- This beam joins the two free-running rear wheels of a 77 kg outdoor robot and rocks 5 degrees each way, so that all four wheels stay on the ground.
- Datum: the rocking axis, fore and aft, 130 mm above the ground.
- Pivot: a 16 mm pin in two flanged plastic bushes, 18 mm outside, with flanges 0.95 mm thick. The blocks that hold the pin stand 42 mm apart.
- Wheels: centred 264 mm to each side. Each turns on a stub axle with a shank 20.05 mm in diameter and 40 mm long. The stub's 26 mm collar seats 222 mm from the datum, and a 5 mm cross hole lies 20 mm in from it.
- Rubber buffers hang 185 mm to each side, their faces 32 mm above the axis.
- Load: 163 N a wheel standing, three times that in a shock.
- Keep 70 mm above the ground when fully rocked.
- 60 a year, in rain.

Two bushes of 0.95 mm flange in a 42 mm gap leave room for a 40 mm beam with 0.1 mm to spare. That is a stock size, so I saw 444 mm of 40 mm square 6061-T6 bar, drill and ream it in a jig, and anodise it. Extruded bar can come about 0.3 mm over size, which would jam the beam between the blocks, so any bar over 40 mm from front to rear is first milled down to 40 mm there, with nothing over and at most 0.1 mm under.

A shock puts 490 N on each wheel, which is 129 N m at the pivot. With the 18 mm bush bore taken out, the section has 9,700 mm³, so the stress is 13 MPa. A hollow section would also be strong enough, but it would give the stubs nothing to press into.

Each end has a 20 mm bore, 44 mm deep: 40 mm for the shank and 4 mm beyond it. The shank is 0.05 mm larger and presses in. A 5 mm hole right through the beam takes the pin that secures it.

Fully rocked, the lower corner of the beam stays 90 mm above the ground. Its flat top meets the buffers without added pads.

The part in FreeCAD (millimetres):

```python
"""Rear beam."""

import FreeCAD as App
import Part
from FreeCAD import Vector

BEAM = 40
BEAM_Y = 222
BUSH_D = 18
STUB_IN = 40
STUB_PIN = 5
ASTERN = Vector(1, 0, 0)
BOTH = (-1, 1)


def drill(shape, places, d, depth):
    """Drill from each place's origin, against the way it faces."""
    return shape.cut([Part.makeCylinder(d / 2, depth, origin, -z) for origin, z in places])


BEAM_PINS = [(Vector(BEAM / 2, s * (BEAM_Y - STUB_IN / 2), 0), ASTERN) for s in BOTH]


def make_rear_beam():
    beam = Part.makeBox(BEAM, 2 * BEAM_Y, BEAM, Vector(-BEAM / 2, -BEAM_Y, -BEAM / 2))
    beam = drill(beam, [(Vector(BEAM / 2, 0, 0), ASTERN)], BUSH_D, BEAM)
    beam = drill(beam, [(Vector(0, s * BEAM_Y, 0), Vector(0, s, 0)) for s in BOTH], 20, STUB_IN + 4)
    beam = drill(beam, BEAM_PINS, STUB_PIN, BEAM)
    return beam.removeSplitter()


result = make_rear_beam()
Part.show(result)
```
